Please draw the box between a camera head's neck and the two bridge legs below it. It houses a circuit board and the pan drive, which hangs in from above. Origin: middle of the underside; mm.

- Legs: M6 bolts from above at (±68, ±19), 4 mm dowels standing up 5 at (58.5, 10), (-58.5, -10). A harness rises at (68, 0), bore 16.
- Neck: flange 170 by 138, gasketed at height 62.6, M6 screws from above at (±72, ±56), dowels at (±80, 53), held in your part.
- Drive: hangs to 48 below the flange, within ±78 across and ±53 along; beyond 63 across, within ±45 along.
- Board: 50 by 80, M3 at (12, ±36), (54, ±36), underside at 12.

The head weighs 12 kg and can put 30 N m on the neck joint. Dripping water must stay out. 200 a year.

Milling this from solid would start with a 4.1 kg block and turn most of it into chips. A sand casting in A356 needs only a pattern and one core box, which 200 a year can carry.

It is cast rim down over the core, 172 × 140 mm at the rim, with 5 mm walls and a 7 mm floor. The outside is drafted 1 degree and the core 1.5. Each corner thickens into a boss for an M6 thread 14 deep; the bosses leave the middle free for the drive. Four small bosses rise to 12 mm for the board.

Rim and underside are faced, so the gasket seals and the head stands square. Each leg bolt gets a 13 mm spot face, 1.6 deep, because the cast floor isn't flat enough for its head. Holes of 4.1 mm drop over the legs' dowels; the neck's dowels are pressed into reamed seats. Powder coat finishes it.

CAD program (FreeCAD, mm):

```python
"""Head base."""

import math
import FreeCAD as App
import Part
from FreeCAD import Vector

PITCH = {3: 0.5, 6: 1}
CLEAR = {6: 6.6}
SEAL_GAP = 0.4
DOWEL_HOLE = 4.1
DOWEL_DEPTH = 5.5
LEG_X = 68
LEG_BOLT_Y = 19
LEG_BORE = 16
LEG_DOWEL = (-9.5, 10)
BASE_Z, BASE_W, NECK_Z, BASE_CORNER = 593, 172, 656, 8
BASE_L, BASE_WALL, BASE_FLOOR, BASE_BOSS_H, SPOT_FACE, DRAFT = 140, 5, 7, 12, 1.6, 1
BASE_H = NECK_Z - SEAL_GAP - BASE_Z
NECK_SCREW_X = 72
NECK_SCREW_Y = 56
NECK_DOWELS = [(80, 53), (-80, 53)]
AXIS_HOLES = (36, 21)
AXIS_BOARD_X = 33
PIN_D = 4


def corners(x, y, middle=(0, 0)):
    return [(middle[0] + i * x, middle[1] + j * y) for i in (1, -1) for j in (1, -1)]


LEG_BOLTS = corners(LEG_X, LEG_BOLT_Y)
LEG_DOWELS = [(k * (LEG_X + LEG_DOWEL[0]), k * LEG_DOWEL[1]) for k in (1, -1)]
NECK_SCREWS = corners(NECK_SCREW_X, NECK_SCREW_Y)
BOARD_SCREWS = corners(*AXIS_HOLES[::-1], (AXIS_BOARD_X, 0))


def bore(x, y, z, d, depth):
    """A cylinder from z down."""
    return Part.makeCylinder(d / 2, depth, Vector(x, y, z - depth))


def tapped(x, y, z, d, depth):
    """A blind thread, drilled two pitches deeper."""
    return [bore(x, y, z, d, depth), bore(x, y, z, d - PITCH[d], depth + 2 * PITCH[d])]


def dowel_seat(x, y, z):
    """Reamed for a press fit, and drilled a little deeper."""
    return [bore(x, y, z, PIN_D - 0.02, DOWEL_DEPTH), bore(x, y, z, PIN_D - 0.2, DOWEL_DEPTH + 2)]


def rounded(points, z, radius):
    """A closed wire at height z through the points, with its corners rounded."""
    points = [Vector(x, y, z) for x, y in points]
    arcs = []
    for i, p in enumerate(points):
        u = (points[i - 1] - p).normalize()
        v = (points[(i + 1) % len(points)] - p).normalize()
        half_angle = u.getAngle(v) / 2
        setback = radius / math.tan(half_angle)
        middle = p + (u + v).normalize() * (radius / math.sin(half_angle) - radius)
        arcs.append((p + u * setback, middle, p + v * setback))
    edges = []
    for i, arc in enumerate(arcs):
        edges.append(Part.Arc(*arc).toShape())
        edges.append(Part.LineSegment(arc[2], arcs[(i + 1) % len(arcs)][0]).toShape())
    return Part.Wire(edges)


def octagon(z, half_x, half_y, cut, radius):
    """A rectangle with its corners cut off at 45 degrees."""
    right = [(half_x - cut, -half_y), (half_x, cut - half_y), (half_x, half_y - cut), (half_x - cut, half_y)]
    return rounded(right + [(-x, y) for x, y in right[::-1]], z, radius)


def base_room(z):
    """The inside of the head base at height z, drafted, with a boss in each corner."""
    shrink = (BASE_H - z) * math.tan(math.radians(1.5 * DRAFT))
    half_x, half_y = BASE_W / 2 - BASE_WALL - shrink, BASE_L / 2 - BASE_WALL - shrink
    boss_x, boss_y = NECK_SCREW_X - 7 - shrink, NECK_SCREW_Y - 7 - shrink
    right = [(boss_x, -half_y), (boss_x, -boss_y), (half_x, -boss_y),
             (half_x, boss_y), (boss_x, boss_y), (boss_x, half_y)]
    return rounded(right + [(-x, y) for x, y in right[::-1]], z, 6)


def base_casting():
    """The outside of the head base as cast."""
    slope = math.tan(math.radians(DRAFT))
    return Part.makeLoft([octagon(z, BASE_W / 2 - (BASE_H - z) * slope, BASE_L / 2 - (BASE_H - z) * slope,
                                  BASE_CORNER, 4) for z in (0, BASE_H)], True)


def base_core():
    """The room in the head base, with four bosses for the pan board"""
    core = Part.makeLoft([base_room(BASE_FLOOR), base_room(BASE_H)], True)
    for x, y in BOARD_SCREWS:
        core = core.cut(Part.makeCylinder(3.8, BASE_BOSS_H - BASE_FLOOR, Vector(x, y, BASE_FLOOR)))
    floor_edges = [e for e in core.Edges if abs(e.CenterOfMass.z - BASE_FLOOR) < 0.001]
    return core.makeFillet(2.5, floor_edges)


base = base_casting().cut(base_core())

holes = []
for x, y in NECK_SCREWS:
    holes += tapped(x, y, BASE_H, 6, 14)
for x, y in BOARD_SCREWS:
    holes += tapped(x, y, BASE_BOSS_H, 3, 5.5)
for x, y in LEG_BOLTS:
    holes.append(bore(x, y, BASE_FLOOR + 1, 13, SPOT_FACE + 1))
    holes.append(bore(x, y, BASE_FLOOR + 1, CLEAR[6], BASE_FLOOR + 1))
holes.append(bore(LEG_X, 0, BASE_FLOOR + 1, LEG_BORE, BASE_FLOOR + 1))
for x, y in LEG_DOWELS:
    holes.append(bore(x, y, DOWEL_DEPTH, DOWEL_HOLE, DOWEL_DEPTH))
for x, y in NECK_DOWELS:
    holes += dowel_seat(x, y, BASE_H)

for hole in holes:
    base = base.cut(hole)

result = base
Part.show(result)
```
